A flooded underwater vehicle needs buoyancy high in its hull. This piece rests on one half of a split shelf; a second one goes on the opposite half.

From the midline (x), the front posts (y) and the shelf's top (height), in mm:

- The shelf half begins at x 6 and has a raised rim whose inner face is at x 151.
- Shelf screws with 10.5 mm heads stand at x 65, y 395.5 and y 752.5. They must stay reachable.
- The hull's inside passes x 152 at height 36, x 118 at height 79 and x 82 at height 104. At the midline it is at least 115 high.
- Lift: at least 3.4 kg in seawater.
- Depth 50 m, tested at 7.5 bar, without soaking up water.
- Two 12 mm straps cross it, at y 470 and 680.
- Eight a year.

Lift per litre matters most, and the curved hull limits the room. I use closed-cell foam of 100 kg a cubic metre, which gains 0.925 kg of lift a litre.

The block is 332 mm long, from y 408 to y 740, so it lies between the shelf's screws and leaves both heads free. Across, it runs from x 6 to x 146, inside the rim.

The outer top corner follows the hull in two flat bevels: from x 146 at height 36 to x 112 at height 79, then to x 68 at the full height of 104. That keeps at least 4 mm to the skin, and a saw can cut it without a mould.

The section is about 12,400 mm², so the block holds 4.1 litres and lifts 3.8 kg. Flat faces also give the straps a firm seat. The foam's crush strength must be proved at 7.5 bar.

CAD program (build123d, mm):

```python
"""Front foam. x and z are the brief's, from the midline and the shelf's top; y = 0 is the middle of the block, 574 mm behind the front posts."""

from build123d import *

FOAM_GAP, TONGUE_GAP = 6, 28  # shelf and foam come out in two halves, one on each side of a wire stay and a tie rod that run down through the hull
FOAM = {"nose": (185, 199, [(TONGUE_GAP, 0), (141, 0), (125, 40), (98, 79), (TONGUE_GAP, 82)]),
        "front": (408, 332, [(FOAM_GAP, 0), (146, 0), (146, 36), (112, 79), (68, 104), (FOAM_GAP, 104)]),
        "rear": (764, 486, [(FOAM_GAP, 0), (146, 0), (146, 48), (110, 98), (62, 127), (FOAM_GAP, 127)])}  # y, length, section; closed-cell PVC of 100 kg a cubic metre


def outline(points, plane=Plane.XY):
    with BuildSketch(plane) as sketch:
        with BuildLine():
            Polyline(*points, close=True)
        make_face()
    return sketch.sketch


which = "front"

_, length, section = FOAM[which]
with BuildPart() as block:
    extrude(outline(section, Plane.XZ), length / 2, both=True)

result = block.part
```
